100 bearing housings a year are needed for the pitch axis of an exoskeleton's ankle. Distances run outward along that axis from the ankle's centre. A steel yoke's face is at 66 mm, and its 25 mm pin carries two tapered roller bearings, 25 × 47 × 15, that fill 68 to 83 mm and 93 to 108 mm. A lock nut, 38 mm across, draws their inner rings together from outside; the pin ends at 116 mm. The lower shank has a 52 mm bore, and round it a flat seat 73 mm across that faces outward at 82 mm. A light cap closes the outer end. Each step tilts the joint with up to 250 Nm.

Both bearing seats must be in line, so the housing is turned from 7075-T6 and then drilled and tapped.

The nut pulls the inner rings together, so the outer rings need a stop between them: a 10 mm wide shoulder, 2.5 mm high. From each side a bearing is pressed against it.

A nose 14 mm long fits the shank's bore and leaves 2.5 mm of wall round the inner bearing. The drum proper is 71 mm across, inside the shank's seat, and runs out to 120 mm, past the pin's end.

Six M4 screws on a 59 mm circle hold it. At 250 Nm the outermost sees about 2 × 250 / (6 × 0.0295) = 2.8 kN, against a clamp of nearly 6 kN in class 10.9. Their heads are sunk 8 mm, so the cap sits flat. Two M3 threads between them take the cap.

The part in FreeCAD (millimetres):

```python
"""Ankle drum. Cartridge of the pitch bearings; z is the distance from the ankle along the pitch axis."""

import math
import FreeCAD as App
import Part
from FreeCAD import Vector

PILOT_PLAY = 0.04
LEAD_IN = 0.5
SEAT_GRIP = 0.01
PITCH = {2.5: 0.45, 3: 0.5, 4: 0.7, 5: 0.8, 6: 1, 8: 1.25, 10: 1.5, 12: 1.75, 16: 1.5}
TAP_DRILL = {2.5: 2.05, 3: 2.5, 4: 3.3, 5: 4.2, 6: 5, 8: 6.8, 10: 8.5, 12: 10.2, 16: 14.5}
CLEARANCE = {2.5: 2.9, 3: 3.4, 4: 4.5, 5: 5.5, 6: 6.6, 8: 9, 10: 11}
CAP_HEAD = {2.5: 4.5, 3: 5.5, 4: 7, 5: 8.5, 6: 10, 8: 13, 10: 16}
YOKE_SIDE = 66
TAPER_BEARING = (25, 47, 15)
BEARING_SPAN = 40
SPACER = 2
TAPER_SEAT = TAPER_BEARING[1] - 2 * SEAT_GRIP
DRUM_D = 71
DRUM_X = (82, 120)
DRUM_NOSE = 52
DRUM_CIRCLE = 59
Z = Vector(0, 0, 1)


def circle_of(diameter, count, start=0.0):
    """Points of a bolt circle."""
    turns = [math.radians(start + 360 * k / count) for k in range(count)]
    return [(diameter / 2 * math.cos(a), diameter / 2 * math.sin(a)) for a in turns]


def on_z(z, points):
    return [Vector(x, y, z) for x, y in points]


def revolve_z(corners):
    """Revolves corners in the XZ plane."""
    face = Part.Face(Part.makePolygon(corners + corners[:1]))
    return face.revolve(Vector(0, 0, 0), Z, 360)


def bevelled(profile):
    """A turned profile (diameter, z) or (diameter, z, chamfer) as corners in the XZ plane."""
    points, corners = [Vector(p[0] / 2, 0, p[1]) for p in profile], []
    for k, (point, row) in enumerate(zip(points, profile)):
        near = (points[k - 1], points[(k + 1) % len(points)])
        corners += [point + (n - point).normalize() * row[2] for n in near] if len(row) > 2 else [point]
    return corners


def sink(body, points, way, steps):
    """Cuts a hole of the steps (diameter, depth) along way at each point."""
    tools = [Part.makeCylinder(d / 2, depth, point, way) for point in points for d, depth in steps]
    for tool in tools:
        body = body.cut(tool)
    return body


def tapped(body, points, way, size, depth):
    """A blind thread, drilled three pitches deeper."""
    return sink(body, points, way, [(size, depth), (TAP_DRILL[size], depth + 3 * PITCH[size])])


def counterbored(body, points, way, size, seat, depth, room=1):
    return sink(body, points, way, [(CAP_HEAD[size] + room, seat), (CLEARANCE[size], depth)])


first, (seat, top), bore, width = YOKE_SIDE + SPACER, DRUM_X, TAPER_SEAT, TAPER_BEARING[2]
p = revolve_z(bevelled([(bore, first, LEAD_IN), (DRUM_NOSE - PILOT_PLAY, first, LEAD_IN), (DRUM_NOSE - PILOT_PLAY, seat), (DRUM_D, seat), (DRUM_D, top, LEAD_IN),
                        (bore, top, LEAD_IN), (bore, first + BEARING_SPAN - width), (bore - 5, first + BEARING_SPAN - width), (bore - 5, first + width), (bore, first + width)]))
p = counterbored(p, on_z(top, circle_of(DRUM_CIRCLE, 6)), -Z, 4, 8, top - seat)
p = tapped(p, on_z(top, circle_of(DRUM_CIRCLE, 2, 90)), -Z, 3, 8)

result = p
Part.show(result)
```
